- A fixed stop on a robot's cast-iron base, which ends the turntable's travel in both directions.
- Heights are from the base's underside. The stop stands upright, 300 mm from the turning axis, on a boss at least 80 mm across whose face is at 202 mm. A socket may go down to 120 mm. An M12 set screw can reach it from the side at 165 mm.
- The turntable's polyurethane buffers, 60 mm in diameter, meet it at 311 mm. Other turning parts pass over it at 351 mm.
- Driven slowly against it, the waist pushes with 4,900 N·m, about 16 kN at the stop. This must leave no damage.
- A full-speed overrun carries about 6 kJ. Then the stop may be spoilt, but it must not break off or crack the base.
- One per robot, 100 robots a year.

Two cases set this part: it must stay straight at 16 kN, and give way before the base does in a crash. A plain pin of soft S355 does both; a hardened one could snap.

The buffer pushes 109 mm above the boss. At 44.9 mm diameter the bending stress is 16,000 × 109 / 8,890 = 196 MPa, well under the yield of 335 MPa at this thickness. The pin starts to fold when the whole section yields, at 44.9³ / 6 × 335 / 109 = 46 kN, and as the steel hardens this rises to about 65 kN. That presses the 82 mm socket at about 210 MPa, which cast iron bears.

The length is 220 mm. This fills the socket and ends at 340 mm, within 1 mm of the buffer's top edge and 11 mm below the parts that pass over.

It is turned from bar with 1.5 mm chamfers and no shoulder, so a bent pin is simply replaced. Diametral play in the 45 mm socket is 0.1 mm, which the set screw takes up.

CAD program (build123d, mm):

```python
"""Waist stop. Its foot lies on z = 0, the socket's floor, 120 mm above the base's underside.

RIM_Z and STOP_TOP are heights from that underside. STOP_SOCKET is measured down from RIM_Z, the base's rim, 3 mm above the boss's face.
"""

import math
from typing import NamedTuple
from build123d import *

DRAFT = 1.5
RUN = 0.1
RIM_Z = 205
STOP_PIN_D = 45
STOP_SOCKET = 85
STOP_TOP = 340
SLOPE = math.tan(math.radians(DRAFT))


def outline(circles, inset=0, z=0):
    """The line that runs anticlockwise round circles (x, y, r) like a belt; a negative r is a hollow."""
    wheels = [(Vector(x, y, z), r - inset) for x, y, r in circles]
    runs = []
    for (a, ra), (b, rb) in zip(wheels, wheels[1:] + wheels[:1]):
        turn = math.atan2((b - a).Y, (b - a).X) - math.acos((ra - rb) / (b - a).length)
        out = Vector(math.cos(turn), math.sin(turn))
        runs.append((a + out * ra, b + out * rb))
    return Wire([e for (p, q), (r, _) in zip(runs, runs[1:] + runs[:1]) for e in (Edge.make_line(p, q), Edge.make_tangent_arc(q, q - p, r))])


def prism(circles, z0, z1):
    return Solid.extrude(Face(outline(circles, 0, z0)), (0, 0, z1 - z0))


def mound(circles, root, top, inset=None):
    """A cast pad or pocket that narrows from its root to its top."""
    return Solid.make_loft([outline(circles, 0, root), outline(circles, inset or 2 * SLOPE * abs(top - root), top)], ruled=True)


def spun(points, centre=(0, 0)):
    """A body of revolution about z, from (r, z) points."""
    return Solid.revolve(Face(Wire.make_polygon([(r, 0, z) for r, z in points])), 360, Axis.Z).moved(Pos(*centre))


class Round(NamedTuple):
    """A turned piece: (diameter, from, to) of each step outside and inside; a fourth number is the diameter that a cone ends at."""
    outside: list
    inside: list = []
    edge: float = 0.5
    stock: float = 0  # on the end faces of a blank, whose chamfers there are larger by as much

    def chains(self):
        """The outer and the inner line of the half section as (r, z), with every square outside corner chamfered."""
        lines = []
        for steps, side in ((self.outside, 1), (self.inside, -1)):
            ends = [(s[0] / 2, s[1], (*s, s[0])[3] / 2, s[2]) for s in steps]
            line = []
            for k, (r0, z0, r1, z1) in enumerate(ends):
                c = self.edge * (r0 == r1)
                low = c + self.stock if k == 0 else c * (side * (r0 - ends[k - 1][2]) > c)
                high = c + self.stock if k == len(ends) - 1 else c * (side * (r1 - ends[k + 1][0]) > c)
                points = ([(r0 - side * low, z0), (r0, z0 + low)] if low else [(r0, z0)]) + ([(r1, z1 - high), (r1 - side * high, z1)] if high else [(r1, z1)])
                line += [p for p in points if p not in line[-1:]]
            lines.append(line)
        return lines


def half_section(shape):
    outer, inner = shape.chains()
    return Face(Wire.make_polygon([(r, 0, z) for r, z in outer + (inner or [(0, outer[0][1]), (0, outer[-1][1])])[::-1]]))


def tap_drill(cut):
    return round(cut.d - cut.pitch + 0.001, 1)


def chamfer_ring(cut):
    """What a chamfer takes off a rim that lies at z = 0."""
    side, floor = 1 if cut.kind == "edge" else -1, (cut.out.Y - cut.out.Z) * cut.depth
    top, tip = side * cut.sink, side * (cut.depth - cut.sink)
    if len(cut.circles) == 1:
        *centre, r = cut.circles[0]
        return spun([(r - top, 0), (r + tip, 0), (r + tip, floor)], centre)
    cone = mound([(x, y, r + tip) for x, y, r in cut.circles], floor, 0, top + tip)
    return prism([(x, y, r + tip / 2) for x, y, r in cut.circles], floor, 0) - cone if side > 0 else cone


def cutter(cut):
    """The room that a feature leaves."""
    if cut.kind in ("edge", "mouth"):
        return Pos(cut.at) * (chamfer_ring(cut) if cut.out.Z else Plane.XZ * chamfer_ring(cut))
    if cut.kind == "pocket":
        flat = Face(outline(list(cut.circles)))
        return Solid.extrude(Pos(cut.at) * (flat if cut.out.Z else Plane.XZ * flat), -cut.out * cut.depth)
    r = cut.d / 2
    if cut.kind in ("face", "rim"):
        return Plane(cut.at, z_dir=cut.out) * spun([(cut.open_d / 2, 0), (r, 0), (r, -cut.depth), (cut.open_d / 2, -cut.depth)])
    side = [(cut.sink / 2, 0), (r, r - cut.sink / 2)] if cut.sink else [(r, 0)]
    if cut.kind == "tap":
        side += [(r, -cut.thread), (r := tap_drill(cut) / 2, -cut.thread)]
    point = 0.6 * r * (cut.kind in ("hole", "tap", "ream", "tooling"))
    return Plane(cut.at, z_dir=cut.out) * spun([(0, 0), *side, (r, -cut.depth), (0, -cut.depth - point)])


def machine(cuts):
    """Takes the features out of the part that is being built."""
    for name in dict.fromkeys((c.name, c.kind) for c in cuts):
        add([cutter(c) for c in cuts if (c.name, c.kind) == name], mode=Mode.SUBTRACT)


STOP_PIN = Round([(STOP_PIN_D - RUN, 0, STOP_TOP - RIM_Z + STOP_SOCKET)], edge=1.5)
shape = STOP_PIN
cuts = ()

with BuildPart() as piece:
    revolve(half_section(shape), Axis.Z)
    machine(cuts)

result = piece.part
```
